Inside a ceramic terminal block, this part joins a cable core of up to 6 mm2, entering from below, to an internal lead of up to 1.5 mm2 with a ferrule, entering from above, and carries pulses of 13 A. It slides into a tunnel 8.5 wide, 10.5 high and 30 long, whose roof has two wells of 5 diameter, 4 to each side of the middle, through which the clamping screws are reached and which must also keep it from sliding out. The yearly need is 8,000.

A plain bar section does the job: 8 x 10 mm brass, sawn to 16 mm, drilled and tapped in a jig, then nickel plated.

One 4.5 mm bore runs right through and takes a 6 mm2 core. Its mouths are countersunk to 6 mm so that loose strands find their way in. The bore lies 4 mm above the base, which leaves at least 3.75 mm of M4 thread above it.

Two M4 threads, 4 mm either side of the middle, give each conductor its own screw. With 10 mm headless screws, the tops stay in the wells even when screwed down on an empty bore, and so hold the insert in its tunnel.

The section is about 48 mm2 even through a screw hole, so 13 A hardly warms it.

CAD program (CadQuery, mm):

```python
"""Terminal insert, drawn lying down: the tunnel's roof is towards +Z, the cable core enters from -Y (below in use) and the internal lead from +Y (above)."""

import cadquery as cq

SIDES = (-1, 1)
M4 = 4
INSERT_W, INSERT_H, INSERT_L, INSERT_BORE, INSERT_MOUTH, BORE_Z, CLAMP_Y = 8, 10, 16, 4.5, 6, 4, 4

result = (
    cq.Workplane("XY")
    .box(INSERT_W, INSERT_L, INSERT_H, centered=(True, True, False))
    .faces("<Y").workplane(origin=(0, 0, BORE_Z))
    .cskHole(INSERT_BORE, INSERT_MOUTH, 90)
    .faces(">Y").workplane(origin=(0, 0, BORE_Z))
    .cskHole(INSERT_BORE, INSERT_MOUTH, 90)
    .faces(">Z").workplane(origin=(0, 0, 0))
    .pushPoints([(0, e * CLAMP_Y) for e in SIDES])
    .hole(M4, INSERT_H - BORE_Z)
)
```
